- An upright blade beside the track chain, between front wheel and first roller. It stops the chain from walking off sideways.
- Datum: middle of the underside of the steel foot plate it hangs from, 320 mm long.
- Two gussets brace its outer face, 80 mm ahead of and behind the middle: 10 mm thick, 44 mm wide at the top, 100 mm deep.
- The wheel's axle is 120 mm above the datum and moves between 205 and 65 mm ahead of it.
- Track shoes pass under the blade. Their inner faces run round the axle at a radius of 240 mm, then fall from 131 to 145 mm below the datum. Their lips stand 13 mm higher there, and on the wheel come within 239 mm of the axle.
- The links' upper edges run 50 to 75 mm below the datum.
- Side push from the chain in a turn: up to 19 kN.
- Stones and mud; 600 a year.

The blade must hang low enough to catch the links and stay off the shoes. It reaches 112 mm down, which overlaps the links by at least 37 mm between the rounded front corner and the bevelled rear one.

The front lower corner needs care. With the wheel right back, a square corner would be 251 mm from the axle and strike the shoes at 240 mm. Rounded to 85 mm it reaches only 232 mm. The shoes' lips come nearest, and clear the corner and the lower edge by about 6 mm.

A push of 19 kN at the lower edge makes 2.1 kN m at the foot. A bare 10 mm blade 320 mm long would see about 400 MPa and yield; with both gussets it is about 135 MPa. So 10 mm of S355 is enough, laser-cut in one flat piece and welded to foot and gussets.

The part in FreeCAD (millimetres):

```python
"""Idler guard. x runs to the rear, y up from the ground; the foot's underside, the brief's datum, is at y = 170."""

import FreeCAD as App
import Part
from FreeCAD import Vector

PLATE = 10
FRAME_BOTTOM = 180
GUARD_BOTTOM = 58
GUARD_TOP = FRAME_BOTTOM - PLATE
IDLER_GUARD_L = 320

end = IDLER_GUARD_L / 2
outline = Part.makePolygon([
    Vector(-end, GUARD_TOP, 0),
    Vector(-end, GUARD_BOTTOM, 0),
    Vector(end - 40, GUARD_BOTTOM, 0),
    Vector(end, GUARD_BOTTOM + 25, 0),
    Vector(end, GUARD_TOP, 0),
    Vector(-end, GUARD_TOP, 0),
])
blade = Part.Face(outline).extrude(Vector(0, 0, PLATE))
corner = Vector(-end, GUARD_BOTTOM, PLATE / 2)
blade = blade.makeFillet(85, [e for e in blade.Edges if e.CenterOfMass.distanceToPoint(corner) < 0.01])  # follows the idler

result = blade
Part.show(result)
```
